The dust bin of a robot vacuum is a box open at the rear, 188.8 wide and 52.8 high, with 2.2 walls. Design its door, which swings down to empty it. Datum: the bin's middle and underside; depth d runs into the bin from its rim. The rim leans 0.6°, its foot inward; d is square to it, and so climbs 0.2 in 19.

- Hinge: 2 mm pins at z 2.3, d 0, in lugs at x ±92.2 to 94.4.
- Catch on the bin's top: 8 wide, 0.85 higher than the rim's top edge, steep face at d 18.9.
- Finger grip sunk in the bin's top: 56 wide, 3.4 deep, from d 29.8 inward.
- Air outlet: x ±34, z 9.8 to 42.8. The duct's face is 3.3 behind the rim; a 1.6 foam gasket between wants pressing to 1.1.
- Filter frame: 84 × 40, centred at z 26.3, 11.6 deep on a like gasket, with a 0.8 barb at each side.
- Seal to the bin: 2 mm foam cord.
- Lid: 5.6 above the bin.

Suction presses the door inward with up to 13 N. Owners should see the dust and open it with a finger. 300,000 a year.

Seeing the dust asks for a clear plastic, and a latch that bends each day asks for a tough one: polycarbonate, moulded. The duct's 3.3 mm less 1.1 for the gasket leaves a plate of 2.2.

A skirt, 5.6 deep, stands 1.45 inside the bin's walls and squeezes the cord there by about a quarter. Suction pulls the plate onto the rim, so the latch needn't hold the seal.

The latch is a tongue of the door itself, 24 wide, about 2 thick and 34 long, lying just above the bin. Its window drops over the catch and holds about 0.4 mm. With E = 2,300 MPa and I = 16 mm⁴, freeing it by the tip takes 6EI × 0.4 / (19² × 83) = 3 N, one finger.

Two springy posts, 1.6 thick, have windows for the filter's barbs, so the filter changes without tools. These windows, the latch's and the pin holes need slides, which is cheaper at this volume than separate clips.

CAD program (FreeCAD, mm):

```python
"""Bin door. The bin's rear wall. It swings down on two pins, and carries the filter.

y points up, with the bin's underside at y = 13.2; z is the depth d, from the rim into the bin.
"""

import math

import FreeCAD as App
import Part
from FreeCAD import Vector

DRAFT = 0.6
SIDES = (1, -1)  # left, right
FIT = 0.04
SEAL_GAP = 1.1
BIN_HALF = 94.4
BIN_LOW = 13.2
BIN_TOP = 66
BIN_WALL = 2.2
FILTER_HALF = 42
FILTER_DEEP = 11.6
FILTER_Z = (19.5, 59.5)
OUTLET = (-34, 34, 23, 56)
DOOR_GAP = 1.45
DOOR_SKIRT = 5.6
DOOR_PIVOT_Z = 15.5
DOOR_KNUCKLE = (87.9, 91.9)
DOOR_LATCH = (12, 2, 19, 34)


def box(x0, x1, y0, y1, z0, z1):
    return Part.makeBox(x1 - x0, y1 - y0, z1 - z0, Vector(x0, y0, z0))


def rect(x0, x1, y0, y1, z, r=0):
    """A rectangular wire at level z, with its corners rounded to r."""
    if not r:
        return Part.makePolygon([Vector(x0, y0, z), Vector(x1, y0, z), Vector(x1, y1, z),
                                 Vector(x0, y1, z), Vector(x0, y0, z)])
    up = Vector(0, 0, 1)
    return Part.Wire([
        Part.makeLine(Vector(x0 + r, y0, z), Vector(x1 - r, y0, z)),
        Part.makeCircle(r, Vector(x1 - r, y0 + r, z), up, 270, 360),
        Part.makeLine(Vector(x1, y0 + r, z), Vector(x1, y1 - r, z)),
        Part.makeCircle(r, Vector(x1 - r, y1 - r, z), up, 0, 90),
        Part.makeLine(Vector(x1 - r, y1, z), Vector(x0 + r, y1, z)),
        Part.makeCircle(r, Vector(x0 + r, y1 - r, z), up, 90, 180),
        Part.makeLine(Vector(x0, y1 - r, z), Vector(x0, y0 + r, z)),
        Part.makeCircle(r, Vector(x0 + r, y0 + r, z), up, 180, 270),
    ])


def prism(x0, x1, y0, y1, a, b, r=0, draft=DRAFT):
    """The rectangle carried from level a to level b, narrowing on the way (widening if draft < 0)."""
    base = rect(x0, x1, y0, y1, a, r)
    if not draft:
        return Part.Face(base).extrude(Vector(0, 0, b - a))
    t = abs(b - a) * math.tan(math.radians(draft))
    end = rect(x0 + t, x1 - t, y0 + t, y1 - t, b, r - t if r else 0)
    return Part.makeLoft([base, end], True, True)


FILTER_MIDDLE = sum(FILTER_Z) / 2


def bin_section(inset, a, b, draft=DRAFT):
    """Seen from the rear, at the rim."""
    return prism(inset - BIN_HALF, BIN_HALF - inset, BIN_LOW + inset, BIN_TOP - inset, a, b,
                 BIN_WALL + 3.8 - inset if inset else 2, draft)


half, thick, catch, tip = DOOR_LATCH
latch_low, seat = BIN_TOP + 0.15, SEAL_GAP + FILTER_DEEP

plate = bin_section(0, 0, -BIN_WALL, 0).common(box(-100, 100, DOOR_PIVOT_Z, 80, -5, 5))
plate = plate.fuse(box(-half, half, BIN_TOP - 1, latch_low + thick, -BIN_WALL, 0))
lug_top = DOOR_PIVOT_Z + BIN_WALL + 0.4
plate = plate.cut(box(DOOR_KNUCKLE[1], 100, 0, lug_top, -5, 5))
plate = plate.cut(box(-100, -DOOR_KNUCKLE[1], 0, lug_top, -5, 5))
plate = plate.cut(prism(*OUTLET, -5, 5, 2, 0)).removeSplitter()

skirt = bin_section(BIN_WALL + DOOR_GAP, 0, DOOR_SKIRT)
skirt = skirt.cut(bin_section(BIN_WALL + DOOR_GAP + 1.5, 0, DOOR_SKIRT, -DRAFT))

door = plate.fuse(skirt)
for side in SIDES:
    start, way = Vector(side * DOOR_KNUCKLE[0], DOOR_PIVOT_Z, 0), Vector(side, 0, 0)
    length = DOOR_KNUCKLE[1] - DOOR_KNUCKLE[0]
    door = door.fuse(Part.makeCylinder(BIN_WALL, length, start, way))
    door = door.cut(Part.makeCylinder((2 - FIT) / 2, length, start, way))

# Latch: its window drops over the bin's barb, and its tip lies over the finger grip
latch = prism(-half, half, latch_low - 0.1, latch_low + thick + 0.1, 0, tip, draft=0.5)
latch = latch.cut(box(-4.3, 4.3, latch_low - 1, latch_low + 3, catch - 4.2, catch))
door = door.fuse(latch)

# Two springy posts whose windows take the filter frame's barbs
window = box(-50, 50, FILTER_MIDDLE - 4.15, FILTER_MIDDLE + 4.15, seat - 2.7, seat + 0.05)
for side in SIDES:
    x0, x1 = sorted((side * (FILTER_HALF + 0.1), side * (FILTER_HALF + 1.7)))
    post = prism(x0, x1, FILTER_MIDDLE - 7, FILTER_MIDDLE + 7, 0, seat + 3.2)
    door = door.fuse(post.cut(window))

result = door.removeSplitter()
Part.show(result)
```
